Each side of a toy robot's helmet has a round ear with an open centre. Design the cover that closes it. Depths are from the ear's flat outer face.
- The opening is 20 mm across, through a face 1.6 mm thick.
- The flat face round it reaches out to 27.2 mm across.
- A bar of the ear crosses the opening 5.75 mm below the face and must stay clear.
- The helmet's wall lies between the face and that bar. It bulges to 2.1 mm below the face and must stay clear too.
- The cover stays on for life. Children will pick at its edge.
- It should look like a domed button with a slot, and the same piece must fit left and right.
- Indoor use. Two go into each toy, so 400,000 a year.

Nobody needs to open the ear again, so the cover is glued, which saves a screw and leaves the outside clean. It is moulded in ABS.

A spigot 19.8 mm across enters the 20 mm opening and leaves 0.1 mm all round for glue. It is 1.8 mm long with a chamfered end. That leaves 0.3 mm to the helmet's wall at 2.1 mm, so it must not grow longer; the bar at 5.75 mm lies behind that wall. The rim, 24 mm across, rests on the ear's face and hides the joint. Spigot and rim together give about 225 mm² to glue: 87 round the spigot and 138 under the rim.

The dome rises 5 mm and drops steeply at its edge, so a fingernail finds little to lift. It is hollow, 1.8 mm thick at the centre, to avoid a sink mark. The slot is 0.9 mm deep there and leaves 0.9 mm. The mould parts on the rim. The piece is round apart from the slot, so it fits either ear.

The model, in CadQuery:

```python
"""Ear cap. Z points outward from the helmet's middle; the ear's flat outer face lies at Z = EAR_X."""

import cadquery as cq

EAR_X = 41.6
CAP_R = 12
CAP_X = 46.6
GLUE_GAP = 0.1
CAP_SPIGOT_R = 10

cap = (
    cq.Workplane("XZ")
    .moveTo(0, CAP_X)
    .spline(
        [(5, CAP_X - 0.5), (9.5, CAP_X - 2), (11.6, CAP_X - 3.6), (CAP_R, EAR_X)],
        includeCurrent=True,
    )
    .lineTo(CAP_SPIGOT_R - GLUE_GAP, EAR_X)
    .lineTo(CAP_SPIGOT_R - GLUE_GAP, EAR_X - 1.4)
    .lineTo(CAP_SPIGOT_R - 0.3, EAR_X - 1.8)
    .lineTo(CAP_SPIGOT_R - 1.3, EAR_X - 1.8)
    .lineTo(CAP_SPIGOT_R - 1.4, CAP_X - 3.4)
    .spline([(4.5, CAP_X - 2.2), (0, CAP_X - 1.8)], includeCurrent=True)
    .close()
    .revolve(360, (0, 0, 0), (0, 1, 0))
)

slot = cq.Workplane("XY").workplane(offset=CAP_X - 0.9).slot2D(11, 1.6, 55).extrude(2)

result = cap.cut(slot)
```
